Each pole of a small circuit breaker needs a spring that throws its handle back to off after a trip. We build 60,000 poles a year.

Seen along the handle's axis, angles counterclockwise:

- The handle turns 92° counterclockwise from off to on.
- Fixed post: 2.4 mm diameter, 9 mm from the axis at 244°.
- Peg on the handle: 1.6 mm diameter, 6 mm from the axis, at 210° in the off position.
- A fixed arbor of 6.3 mm diameter stands on the axis.
- Axial room between case and handle: 2.4 mm.
- Torque on the handle: at least 4 Nmm at off, at least 5 Nmm at 17° from off, where the mechanism relatches, and no more than 12 Nmm at on.

A torsion spring fits the flat space round the arbor. With 0.4 mm wire, 7.6 mm mean diameter and 3.65 turns, its rate is 206,000 × 0.4⁴ / (64 × 7.6 × 3.65) = 3.0 Nmm per radian, or 0.052 per degree.

It is wound with 100° of preload, of which I allow 10° for play on the arbor. That leaves 4.7 Nmm at off, 5.5 at 17° and 9.4 at on. Bending stress at on is 32 × 9.4 / (π × 0.4³) = 1,500 MPa, which needs hard-drawn spring wire.

The handle winds the coil tighter, so the bore shrinks from 7.2 to about 6.7 mm and still clears the arbor. A pitch of 0.5 mm makes the body 2.2 mm long. The straight legs, 8.5 and 5.5 mm, run past post and peg so that they can slide there as the handle turns.

The program draws the spring in place at off, with the preload in it. Made to that shape it would give no torque at off. It must be wound 100° more open: 3.65 - 100 / 360 = 3.37 turns, with a free mean diameter of 7.6 × 3.65 / 3.37 = 8.23 mm.

CAD program (CadQuery, mm):

```python
"""Handle spring, drawn in place with the handle off, so with its 100 degrees of preload wound in; not the free shape.

Origin on the handle's axis, at the middle of the wire where the post's leg begins. x points to 299 degrees
in the brief's view; z points to the viewer, from the case to the handle.
"""

from math import cos, radians, sin
import cadquery as cq

RETURN_R = 3.8
RETURN_WIRE = 0.4
RETURN_PITCH = 0.5
RETURN_TURNS = 3.65
RETURN_LEGS = (8.5, 5.5)


def polar(radius, angle, about=(0, 0)):
    return about[0] + radius * cos(radians(angle)), about[1] + radius * sin(radians(angle))


def turned(point, angle=0, about=(0, 0)):
    return *polar(point[1], angle + 90, polar(point[0], angle, about)), *point[2:]


wire = RETURN_WIRE
radius = RETURN_R
pitch = RETURN_PITCH
turns = RETURN_TURNS
legs = RETURN_LEGS

steps, end = round(12 * turns), 360 * turns
points = [(radius, -legs[0] * i / 4, 0) for i in (4, 3, 2, 1)]
points += [(*polar(radius, end * i / steps), pitch * turns * i / steps) for i in range(steps + 1)]
points += [turned((radius, legs[1] * i / 4, pitch * turns), end) for i in (1, 2, 3, 4)]

path = cq.Workplane("XY").spline(points)
start = cq.Plane(origin=points[0], normal=path.val().tangentAt(0))
result = cq.Workplane(start).circle(wire / 2).sweep(path)
```
